Each end of a furnace boat for 50 upright wafers needs a plate that joins four quartz rods of 10 mm diameter and stands on the boat's seat; it carries half the wafers, 0.7 kg, and goes through the furnace at 1,000 °C. From the middle of its foot on the seat, the rods' axes lie 26.8 to each side at 17.3 up and 59.2 to each side at 39.6 up, and the foot stands with 0.3 of play a side between guides that are 70.6 apart and 13 high, the top 5 of which lean away at 30°. Along the boat, the outer faces of both plates are 143 apart within 0.05, between stops 143.3 apart, and the outermost wafers stand 58.3 from the middle; we need 80 plates a year.

At 1,000 °C the plate has to be of the same quartz glass as the rods, so that the welds don't crack as they cool. It is cut from slightly thicker plate and ends up 4.5 thick, and the rods are butt-welded to its flat inner face. Foot and outer face are ground only after welding and annealing, because heat distorts the glass.

The outline follows what it joins. The foot is 70 wide, to stand between the guides. From a height of 14 the sides spread at 35° to 133, and the top lies at 48. That gives every rod a full seat, with at least 2.1 of glass round the outer ones.

All corners above the foot have a radius of 5. It matters most in the two inward corners over the foot, where a sharp notch would start a crack in glass.

The load is small, 7 N. With 4.5 of thickness, about 8.4 remains between the plate and the outermost wafer.

The part in CadQuery (millimetres):

```python
"""Boat end."""

import cadquery as cq

BOAT_FOOT_W = 70
BOAT_END_T, BOAT_W, BOAT_H, BOAT_FOOT_H, BOAT_SHOULDER = 4.5, 133, 48, 14, 36
BOAT_END_R, BOAT_END_SIDE = 5, [(BOAT_FOOT_W / 2, 0), (BOAT_FOOT_W / 2, BOAT_FOOT_H), (BOAT_W / 2, BOAT_SHOULDER), (BOAT_W / 2, BOAT_H)]


def both_halves(points):
    """The outline whose right half, from the bottom up, is given."""
    return [*points, *((-x, y) for x, y in reversed(points))]


result = (
    cq.Workplane("XY")
    .polyline(both_halves(BOAT_END_SIDE))
    .close()
    .extrude(BOAT_END_T)
    .edges("|Z and (not <Y)")
    .fillet(BOAT_END_R)
)
```
